Two sensors must release one latch in a circuit breaker; this lever joins them. It turns on a 2 mm pin, between a plate and a case boss 3.55 mm apart. The plate's face is 2.6 mm right of the middle. The plate leaves room where the latch's tooth, the bimetal and the striker meet the lever.

Positions in mm from the pin, breaker ON:
- Latch: a 1.2 thick tooth, with 0.25 side float, pushes rearward with 3.6 N, 7.8 ahead and 0.2 to 0.9 above. Free it within 7.5°.
- Bimetal: 6 wide, centred 1.1 left of the middle, top face 12.1 above, free end 9.3 behind. It rises 1.85 at the trip point, friction and play included.
- Striker: 1.5 diameter, in the middle plane, 7.4 behind, tip 7.3 below. It rises 3.2, and must free the latch first, then push the contact carrier's flat underside (3.2 below, 3.8 to 10.2 behind).
- Stop: a 3 mm post at radius 7, 63° above rearward.
- Return spring: 4.9 inside, acting 7.5 behind.

200,000 a year, -25 to 55 °C.

The bimetal has little force to spare, so the lever must be light and easy to turn under load. I mould it in PBT-GF30 V0, which keeps its size in damp air.

The prop that holds the latch ends in a face square to the pivot. The latch's 3.6 N passes only about 0.5 mm above the pin, so it gently presses the lever against its stop instead of tripping it. The prop's end is 2.9 mm wide, so the latch can't float off it.

The finger is a 1.8 mm round peg, 11.2 mm behind the pivot, and reaches past the bimetal's centreline. Turning 7.5° takes about 1.45 mm of the bimetal's rise, which leaves 0.4 mm for friction and play.

The paddle hangs 0.5 mm above the striker. Its upper face is sloped to lie flat on the carrier after 13.5°, well after the latch is free. The web is 1.6 mm thick, and the hub 3.3 mm long to limit tilting. A 1.6 mm peg takes the spring.

The part in FreeCAD (millimetres):

```python
"""Trip lever. Its prop holds the latch on a face that is square to the pivot. The bimetal lifts its finger;
the striker hits its paddle, and drives that on, flat against the carrier's belly.
The origin is on the pin's axis, in the breaker's middle plane: X to the rear, Y up, Z to the right."""

import math

import FreeCAD as App
import Part
from FreeCAD import Vector

DRAFT = 0.6
PIN_D = 2
BOSS_D = 4.2
PLATE_OPEN, CARRIER_OPEN, TRIP_SWING = 24, 18, 7.5  # degrees: at OFF the plate stands 24 and the carrier 18 from ON, and the lever meets the carrier after 7.5
LEVER_Z = (2.7, 4.3)
HUBS_Z = (-5.2, 6)
POST_R = 7
POST_ANGLE = 63
POST_D = 3
PROP_R = 7.8
OVERLAP = 0.8
BELLY = -3.2


def turned(point, angle):
    return App.Rotation(Vector(0, 0, 1), angle).multVec(point)


def polar(radius, angle):
    return turned(Vector(radius, 0, 0), angle)


PEG = Vector(7.5, 0, 0)
PADDLE = Vector(9.2, -6.8, 0)
FINGER = Vector(11.2, 13.1, 0)


def block(x0, x1, y0, y1, z0, z1):
    return Part.makeBox(x1 - x0, y1 - y0, z1 - z0, Vector(x0, y0, z0))


def disc(diameter, z0, z1, at=Vector(0, 0, 0)):
    return Part.makeCylinder(diameter / 2, z1 - z0, at + Vector(0, 0, z0))


def band(width, start, end):
    """A round-ended arm from start to end."""
    z0, z1 = LEVER_Z
    a, b = start + Vector(0, 0, z0), end + Vector(0, 0, z0)
    along = (b - a).normalize() * (width / 2)
    side = Vector(-along.y, along.x, 0)
    edges = [
        Part.LineSegment(a - side, b - side).toShape(),
        Part.Arc(b - side, b + along, b + side).toShape(),
        Part.LineSegment(b + side, a + side).toShape(),
        Part.Arc(a + side, a - along, a - side).toShape(),
    ]
    return Part.Face(Part.Wire(edges)).extrude(Vector(0, 0, z1 - z0))


def prism(corners, z0, z1, taper=0):
    """A convex polygon extruded from z0 to z1; with a taper it narrows on the way."""
    inset = abs(z1 - z0) * math.tan(math.radians(taper))
    near, far = [], []
    for i, corner in enumerate(corners):
        u = (corner - corners[i - 1]).normalize()
        v = (corners(i + 1) if callable(corners) else corners[(i + 1) % len(corners)]) - corner
        v.normalize()
        near.append(corner + Vector(0, 0, z0))
        far.append(corner + (v - u) * (inset / u.cross(v).Length) + Vector(0, 0, z1))
    loops = [near[::-1], far]
    loops += [[near[i - 1], near[i], far[i], far[i - 1]] for i in range(len(corners))]
    faces = [Part.Face(Part.makePolygon(loop + loop[:1])) for loop in loops]
    return Part.Solid(Part.Shell(faces))


def stop_lug(width, post_angle):
    """An arm that lies against the plate's post."""
    angle = post_angle + math.degrees(math.asin((width + POST_D) / 2 / POST_R))
    return band(width, Vector(0, 0, 0), polar(POST_R, angle))


lost = PLATE_OPEN + TRIP_SWING - CARRIER_OPEN
paddle = [
    Vector(3.6, PADDLE.y, 0),
    PADDLE,
    turned(Vector(10.2, BELLY, 0), -lost),
    turned(Vector(4.6, BELLY, 0), -lost),
]

lever = disc(4.8, *LEVER_Z).multiFuse([
    block(-PROP_R, 0, -1.3, OVERLAP, *LEVER_Z),
    stop_lug(1.7, POST_ANGLE),
    band(2.2, Vector(0, 0, 0), PEG),
    band(2.2, PEG, FINGER),
    band(2.8, Vector(0, 0, 0), Vector(4.6, -5.3, 0)),
    prism(paddle, *LEVER_Z),
]).removeSplitter()

finger_length = LEVER_Z[0] + 1.3
finger = Part.makeCone(
    0.9,
    0.9 - finger_length * math.tan(math.radians(DRAFT)),
    finger_length,
    FINGER + Vector(0, 0, LEVER_Z[0]),
    Vector(0, 0, -1),
)

lever = lever.multiFuse([
    block(-PROP_R, 2.4 - PROP_R, -1.3, OVERLAP, LEVER_Z[0] - 0.9, LEVER_Z[1] + 0.4),  # wider than the latch by all the end float
    disc(BOSS_D, LEVER_Z[1], HUBS_Z[1]),
    prism(paddle, LEVER_Z[0], -1.3, DRAFT),
    finger,
    disc(1.6, LEVER_Z[1], 6.6, PEG),
])

result = lever.cut(disc(PIN_D + 0.15, *HUBS_Z)).removeSplitter()
Part.show(result)
```
